End wall of a lift-off kiosk roof, which also lets warm air out.

- Datum: roof centre line, at the roof's underside and its outer end face.
- Roof skins rest on the top edge. Their underside is 58 high at 1155 mm to each side and rises at 6 degrees to 179 in the middle.
- The soffits of the long eaves, 1.9 thick, take the corners, from 920 mm outward on each side.
- The ceiling sheet ends 200 mm in from the end face. It rests 1.9 above the datum and needs a ledge.
- The kiosk's wall stands 100 mm in from the end face. Air must leave outside it.
- Three purlins end against the inner face.
- Air outlet: at least 0.02 m², facing down, with no gap that admits a 12.5 mm probe.
- Rain, sun, wind at 700 Pa.
- Quantity: 240 a year.

One folded sheet can be both wall and soffit, which saves a seam in the weather. It is 1.9 mm DC01, laser cut, folded once and painted with the roof after welding.

The upright face is a pentagon that follows the skins: 58 high at the sides, 179 at the ridge. The soffit folds inward along the bottom for 230 mm, so the ceiling gets a ledge 30 mm wide. It is 1840 long and fits between the two eaves soffits. Short reliefs at the ends of the fold keep the sheet from tearing where the face runs on.

Air leaves through 40 slots of 60 x 10, which is 0.024 m². They lie 22 to 82 mm from the end face, outside the wall, and being level they face straight down. A width of 10 keeps the probe out.

CAD program (CadQuery, mm):

```python
"""Gable."""

from math import radians, tan
import cadquery as cq

SKIN_T = 1.9
BEND_R = SKIN_T  # inside radius: one thickness
ROOF_L = 4000
ROOF_W = 2310
FASCIA_H = 58
ROOF_PITCH = 6
RIDGE_H = FASCIA_H + ROOF_W / 2 * tan(radians(ROOF_PITCH))
SOFFIT_X = 1770
SOFFIT_Y = 920
SOFFIT_SLOT, SOFFIT_SLOT_PITCH, SOFFIT_SLOT_IN = (60, 10), 45, 52

edge = ROOF_W / 2
gable = (
    cq.Workplane("YZ")
    .polyline([(-edge, 0), (edge, 0), (edge, FASCIA_H), (0, RIDGE_H), (-edge, FASCIA_H)])
    .close()
    .extrude(-SKIN_T)
)

# bend reliefs
reliefs = cq.Workplane("XY").box(2 * SKIN_T, 2 * SOFFIT_Y + 6, 12)

bend = SKIN_T + BEND_R
soffit = (
    cq.Workplane("XZ")
    .moveTo(SOFFIT_X - ROOF_L / 2, 0)
    .lineTo(-bend, 0)
    .tangentArcPoint((0, bend), relative=False)
    .lineTo(0, 20)
    .lineTo(-SKIN_T, 20)
    .lineTo(-SKIN_T, bend)
    .tangentArcPoint((-bend, SKIN_T), relative=False)
    .lineTo(SOFFIT_X - ROOF_L / 2, SKIN_T)
    .close()
    .extrude(SOFFIT_Y, both=True)
)

slots = (
    cq.Workplane("XY", origin=(-SOFFIT_SLOT_IN, 0, 0))
    .rarray(1, SOFFIT_SLOT_PITCH, 1, 40)
    .rect(*SOFFIT_SLOT)
    .extrude(SKIN_T)
)

result = gable.cut(reliefs).union(soffit).cut(slots)
```
